- Drive wheel of a combat robot that must run either way up.
- Datum: the tub's outer side face, on the axle.
- Shaft: 3 mm, flat 2.5 across, ending 8 mm out; its flat can be parked facing down.
- The body reaches 21.6 mm below the axle and 22.15 above. The nearest corner ahead of the wheel is 24.3 mm from the axle.
- Width: stay within 11 mm of the tub.
- A hex key can reach in only from below, along a groove in the tub's side. Its line meets the shaft's flat 5.2 mm out and leans 18° towards the tub.
- Torque: 15 mN m rated, 60 at stall. Side knocks: 100 N.
- It needs good grip on a smooth arena floor, renewable by hand.
- Ten a year, two per robot.

The rolling radius must lie between 22.15 and 24.3 mm, so I take 22.5. Three nitrile rings of 2.5 mm cord make the tread. They stretch into round grooves on a 40 mm seat and come off by hand, with no tyre mould.

The wheel is ABS, printed outer face down in 0.1 mm layers, which the ring grooves need. It is 42 mm across and 9 wide: a 2.2 mm disc, a rim, and six ribs of 1.2 mm to the hub.

A blind D-bore takes the torque on the shaft's flat, and its floor meets the shaft's end, so a side knock goes straight into the shaft. An M3 set screw in a captive nut keeps the wheel on. It follows the key's line, 18 degrees off square, and so passes inside the rim and tyre; the wheel comes off with its rings in place. The hub grows a block 9 mm wide to hold the nut.

The part in build123d (millimetres):

```python
"""Wheel. The outer face lies on z = 0."""

from build123d import *

TUB_W = 75
WALL = 2
INNER_Y = TUB_W / 2 - WALL
TRACK = 87
WHEEL_D, WHEEL_W, WHEEL_EDGE = 42, 9, 0.4
RING_SEAT, RING_CORD, RINGS = 40, 2.5, 3
TYRE_R = RING_SEAT / 2 + RING_CORD
FACE_GROOVE_R, FACE_GROOVE_W, FACE_GROOVE_DEPTH = 19, 1.2, 0.8
CENTRE_D, CENTRE_DEPTH = 6.2, 0.6
RIDGE_D = 41.2  # between the rings
DISC_T, RIM_BORE, HUB_D, HUB_L, RIB_W, RIB_H, RIBS = 2.2, 36, 8, 9.8, 1.2, 4.8, 6  # inner side
LOCK_W, LOCK_R, LOCK_Z, LOCK_SLANT = 9, 8, 5.3, 18  # the hub's set screw slants inward, so that it and its key pass rim and tyre
LOCK_NUT_FROM = 2.9
PLAY = 0.3
LEAD_IN = 0.3
PUSH_PLAY = 0.2
NUT_FLATS, NUT_T = 5.5, 2.4  # M3
M3_CLEAR = 3.4
N20_SHAFT_D = 3
N20_FLAT = 2.5
N20_SHAFT_L = 10
ON_BASE = (Align.CENTER, Align.CENTER, Align.MIN)


def shaft_outline(play=0):
    """Section of the N20's D-shaft, its flat toward +y."""
    with BuildSketch() as outline:
        Circle((N20_SHAFT_D + play) / 2)
        with Locations((0, N20_FLAT - (N20_SHAFT_D - play) / 2)):
            Rectangle(N20_SHAFT_D, N20_SHAFT_D, align=(Align.CENTER, Align.MIN), mode=Mode.SUBTRACT)
    return outline.sketch


LOCK_AT = Pos(0, N20_FLAT - N20_SHAFT_D / 2, LOCK_Z) * Rot(LOCK_SLANT - 90, 0, 0)

bore_floor = TRACK / 2 + WHEEL_W / 2 - INNER_Y - N20_SHAFT_L
with BuildPart() as wheel:
    with BuildSketch(Plane.XZ) as section:
        Rectangle(WHEEL_D / 2, WHEEL_W, align=Align.MIN)
        chamfer(section.vertices().group_by(Axis.X)[-1], WHEEL_EDGE)
        with Locations((RIDGE_D / 2, WHEEL_W / 2)):
            Rectangle(RING_CORD, (RINGS - 1) * RING_CORD, align=(Align.MIN, Align.CENTER), mode=Mode.SUBTRACT)
        with Locations((TYRE_R - RING_CORD / 2, WHEEL_W / 2)):
            with GridLocations(0, RING_CORD, 1, RINGS):
                Circle(RING_CORD / 2, mode=Mode.SUBTRACT)
        with Locations((0, DISC_T)):
            Rectangle(RIM_BORE / 2, WHEEL_W, align=Align.MIN, mode=Mode.SUBTRACT)
        with Locations((FACE_GROOVE_R - FACE_GROOVE_W, 0)):
            Rectangle(FACE_GROOVE_W, FACE_GROOVE_DEPTH, align=Align.MIN, mode=Mode.SUBTRACT)
        Rectangle(HUB_D / 2, HUB_L, align=Align.MIN)
        Rectangle(CENTRE_D / 2, CENTRE_DEPTH, align=Align.MIN, mode=Mode.SUBTRACT)
    revolve(axis=Axis.Z)
    with Locations((0, 0, DISC_T)):
        with PolarLocations(0, RIBS // 2):
            Box(RIM_BORE + RIB_W, RIB_W, RIB_H, align=ON_BASE)
    with Locations((0, 0, DISC_T)):
        Box(LOCK_W, LOCK_R, HUB_L - DISC_T, align=(Align.CENTER, Align.MIN, Align.MIN))
    # D-bore, pushed onto the N20's shaft until that meets its floor
    extrude(Plane.XY.offset(bore_floor) * shaft_outline(PUSH_PLAY), HUB_L, mode=Mode.SUBTRACT)
    chamfer(wheel.faces().sort_by(Axis.Z)[-1].inner_wires()[0].edges(), LEAD_IN)
    # A set screw in a captive nut bears on the shaft's flat
    with BuildSketch(Plane(LOCK_AT).offset(LOCK_NUT_FROM - PLAY)):
        RegularPolygon((NUT_FLATS + PLAY) / 2, 6, major_radius=False, rotation=30)
        Rectangle(NUT_FLATS + PLAY, HUB_L, align=(Align.CENTER, Align.MAX))
    extrude(amount=NUT_T + PLAY, mode=Mode.SUBTRACT)
    with Locations(LOCK_AT * Pos(0, 0, -LEAD_IN)):
        Cylinder(M3_CLEAR / 2, LOCK_R + LEAD_IN, align=ON_BASE, mode=Mode.SUBTRACT)

result = wheel.part
```
